A hydraulic cylinder with a 63 mm bore relieves the shoulder of a robot arm, and this piece closes its rod end and joins it to its gas accumulators; 800 are needed a year. On the cylinder's axis it takes the barrel, 80 mm outside, a 32 mm rod that moves at up to 0.35 m/s, a rod seal 32 × 40 × 7, and a bronze guide 40 mm across and 26 mm long at the outer face. Two accumulators, 136 mm across with M18 × 1.5 ports, hang beside the barrel; a pressure gauge (M12 × 1.5) and a filling valve (M14 × 1.5) must be reachable, all these fittings have face seals, and the oil stands at up to 250 bar.

The accumulators set the shape. To hang beside the barrel they must be 112 mm out, which leaves 112 − 68 − 40 = 4 mm between them. So the head is a bar 278 mm long and 52 mm wide, with a 100 mm round in the middle.

It is plasma cut from 50 mm S355, which welds well to the barrel, and milled from five sides. The barrel stands in a seat 8 mm deep.

A 10 mm way is drilled in from each end and passes the accumulator's port. One end takes the filling valve and the other a safety valve. Two 6 mm holes lead on into the barrel. At full speed the rod moves 2,313 mm² × 353 mm/s through 57 mm², so the oil runs at 14 m/s and loses about 1 bar.

With a plug in that second end, nothing would limit the pressure if the cylinder is overfilled or caught in a fire, and the accumulators could burst. The safety valve there is M14 × 1.5 with a face seal and a hooded outlet. Accumulators rated for 250 bar wouldn't do, because the oil reaches that in use, and a valve set there would weep. Their designer is asked for 330 bar in the same 136 mm. The valve then opens at 300 bar and has a tenth more, up to 330 bar, to reach its full flow. In a fire the gas can drive out all the oil and then shut itself in, so each accumulator is also to have a fusible plug on its gas side.

The cylinder mustn't be filled before all of these are fitted: on accumulators for 250 bar this valve would open too late. The ports and the bar's ends are placed for 136 mm. If the accumulators for 330 bar are wider, both must move out by half the difference.

The seal sits in a closed groove, 40 × 8 mm, behind the guide. Every port has a milled spot face, because a face seal wouldn't hold on a cut edge or rolled skin.

CAD program (CadQuery, mm):

```python
"""Balancer head."""

import math
import cadquery as cq

LEAD_IN = 0.8
PLUG_THREAD = (14, 1.5)
BARREL_D = 80
ROD_D = 32
HEAD_L = 50
GUIDE_D = 40
GUIDE_L = 26
ROD_SEAL_Z, ROD_SEAL_GROOVE = 11, (40, 8)  # a closed groove in the head, as ISO 5597 asks
ACCUMULATOR_AT = 112
GAUGE_AT = 78
BODY_R, NECK_R, NECK_Y, CORNER_R = 50, 12, 54, 10
BARREL_SEAT = 8
POINT = 0.36


def polar(radius, angle):
    return radius * math.cos(angle), radius * math.sin(angle)


def turned(points, plane=cq.Plane.XY()):
    """A solid turned about the plane's normal, from (radius, z)."""
    solid = cq.Workplane("XZ").polyline(points).close().revolve(360, (0, 0, 0), (0, 1, 0)).val()
    return solid.moved(plane.location)


def drilled(plane, d, depth):
    r = d / 2
    return turned([(0, -depth - POINT * r), (r, -depth), (r, 0.5), (0, 0.5)], plane)


def port(plane, thread, depth, spot_d, over):
    """A tapped hole with its core drill and its spot face."""
    d, pitch = thread
    r, core, end = d / 2, (d - pitch) / 2, -depth - 3 * pitch
    return turned([(0, end - POINT * core), (core, end), (core, -depth), (r, -depth), (r, 0),
                   (spot_d / 2, 0), (spot_d / 2, over), (0, over)], plane)


PORT_GAUGE, PORT_ACCUMULATOR = (12, 1.5), (18, 1.5)
HEAD_HALF_W, HEAD_END, SPOT = 26, ACCUMULATOR_AT + 27, 3

# half of the outline: a round body and two arms, joined by tangents
neck_x = HEAD_HALF_W + NECK_R
lean = math.atan2(NECK_Y, neck_x) - math.acos((BODY_R + NECK_R) / math.hypot(neck_x, NECK_Y))
body_x, body_y = polar(BODY_R, lean)
dx, dy = polar(NECK_R, lean)
hollow_x, hollow_y = neck_x - dx, NECK_Y - dy

result = (
    cq.Workplane("XY")
    .moveTo(0, -HEAD_END)
    .lineTo(HEAD_HALF_W - CORNER_R, -HEAD_END)
    .tangentArcPoint((HEAD_HALF_W, CORNER_R - HEAD_END), relative=False)
    .lineTo(HEAD_HALF_W, -NECK_Y)
    .tangentArcPoint((hollow_x, -hollow_y), relative=False)
    .lineTo(body_x, -body_y)
    .threePointArc((BODY_R, 0), (body_x, body_y))
    .lineTo(hollow_x, hollow_y)
    .tangentArcPoint((HEAD_HALF_W, NECK_Y), relative=False)
    .lineTo(HEAD_HALF_W, HEAD_END - CORNER_R)
    .tangentArcPoint((HEAD_HALF_W - CORNER_R, HEAD_END), relative=False)
    .lineTo(0, HEAD_END)
    .mirrorY()
    .extrude(HEAD_L)
)

# barrel seat, rod bore with its seal groove, and guide seat
barrel_r, rod_r, guide_r = BARREL_D / 2, (ROD_D + 0.4) / 2, GUIDE_D / 2
seal_r, seal_top = ROD_SEAL_GROOVE[0] / 2, ROD_SEAL_Z + ROD_SEAL_GROOVE[1]
result = result.cut(cq.Workplane(obj=turned([
    (0, 0),
    (barrel_r + LEAD_IN, 0),
    (barrel_r, LEAD_IN),
    (barrel_r, BARREL_SEAT),
    (rod_r + LEAD_IN, BARREL_SEAT),
    (rod_r, BARREL_SEAT + LEAD_IN),
    (rod_r, ROD_SEAL_Z),
    (seal_r, ROD_SEAL_Z),
    (seal_r, seal_top),
    (rod_r, seal_top),
    (rod_r, HEAD_L - GUIDE_L),
    (guide_r, HEAD_L - GUIDE_L),
    (guide_r, HEAD_L - LEAD_IN),
    (guide_r + LEAD_IN, HEAD_L),
    (0, HEAD_L),
])))

for side in (1, -1):
    # oil way from the barrel
    way_face = cq.Plane((0, side * 27, BARREL_SEAT), (1, 0, 0), (0, 0, -1))
    result = result.cut(cq.Workplane(obj=drilled(way_face, 6, 19)))

    accumulator_face = cq.Plane((0, side * ACCUMULATOR_AT, 1), (1, 0, 0), (0, 0, -1))
    result = result.cut(cq.Workplane(obj=port(accumulator_face, PORT_ACCUMULATOR, 16, 40, 2)))

    # for the safety valve and the filling valve
    plug_face = cq.Plane((0, side * (HEAD_END - SPOT), HEAD_L / 2), (1, 0, 0), (0, side, 0))
    result = result.cut(cq.Workplane(obj=port(plug_face, PLUG_THREAD, 12, 30, SPOT + 2)))
    result = result.cut(cq.Workplane(obj=drilled(plug_face, 10, HEAD_END - SPOT - 25)))

gauge_face = cq.Plane((SPOT - HEAD_HALF_W, GAUGE_AT, HEAD_L / 2), (0, 1, 0), (-1, 0, 0))
result = result.cut(cq.Workplane(obj=port(gauge_face, PORT_GAUGE, 15, 24, SPOT + 2)))
```
